- Carries an air conditioner's fan motor on three rubber grommets, which keep its hum out of the housing.
- Datum: the motor's axis, seen from the motor's side. Angles run anticlockwise from the horizontal that points to the wall; mm.
- Motor: 0.32 kg, torque 0.15 N·m. Its shaft also carries one end of the 0.6 kg fan rotor, which is half that weight. The motor's spigot is 22 in diameter, with four M4 threads on a 48 circle at 0, 90, 180 and 270°.
- Grommets: made for a 10 hole in a 1 mm panel, with flanges 14 across. They sit on posts at radius 41.5, at 78, 198 and 318°.
- The plate stands 7 off the housing's end wall. The motor's screws go in from that side.
- Keep clear of screw wells 11.2 across at (x, y) −21/40, −7/54, −13/−46 and 33/−46.
- Damp air is possible.
- One per unit, 300,000 a year.

The grommets' groove settles the thickness: 1 mm. The motor and half the rotor weigh (0.32 + 0.3) × 9.81 = 6 N, which pulls in the plate's own plane. Galvanised steel of that gauge is stiff enough for this and resists damp air. At this volume the plate is a flat blank, punched in one die with no bends.

A 22.2 mm hole centres the motor by its spigot, so the four 4.5 mm screw holes only clamp and need not locate.

The outline is a blunt triangle. Each foot reaches about 50 mm from the axis, enough for the whole 14 mm grommet flange to bear, and leaves over 3 mm of steel outside the 10 mm hole. Between the feet the edge draws in to a radius of about 35 mm. A full disc of the feet's size would run into the screw wells at −21/40, −7/54 and −13/−46. The triangle passes the first by 3 mm.

The corners have a 5 mm radius, which also opens the gap to the well beside the lower foot.

The part in CadQuery (millimetres):

```python
"""Motor plate."""

import math

import cadquery as cq

MOTOR_PCD = 48
MOTOR_SPIGOT = 22
MOTOR_PLATE_T, MOTOR_FEET_R, MOTOR_FEET = 1, 41.5, (78, 198, 318)
GROMMET_HOLE = 10


def polar(radius, angle):
    a = math.radians(angle)
    return (radius * math.cos(a), radius * math.sin(a))


corners = [
    polar(r, angle + turn)
    for angle in MOTOR_FEET
    for r, turn in ((MOTOR_FEET_R + 9, -9), (MOTOR_FEET_R + 9, 9), (35, 60))
]

result = (
    cq.Workplane("XY")
    .polyline(corners)
    .close()
    .extrude(MOTOR_PLATE_T)
    .edges("|Z")
    .fillet(5)
    .faces(">Z")
    .workplane(origin=(0, 0, 0))
    .hole(MOTOR_SPIGOT + 0.2)
    .pushPoints([polar(MOTOR_PCD / 2, 90 * k) for k in range(4)])
    .hole(4.5)
    .pushPoints([polar(MOTOR_FEET_R, angle) for angle in MOTOR_FEET])
    .hole(GROMMET_HOLE)
)
```
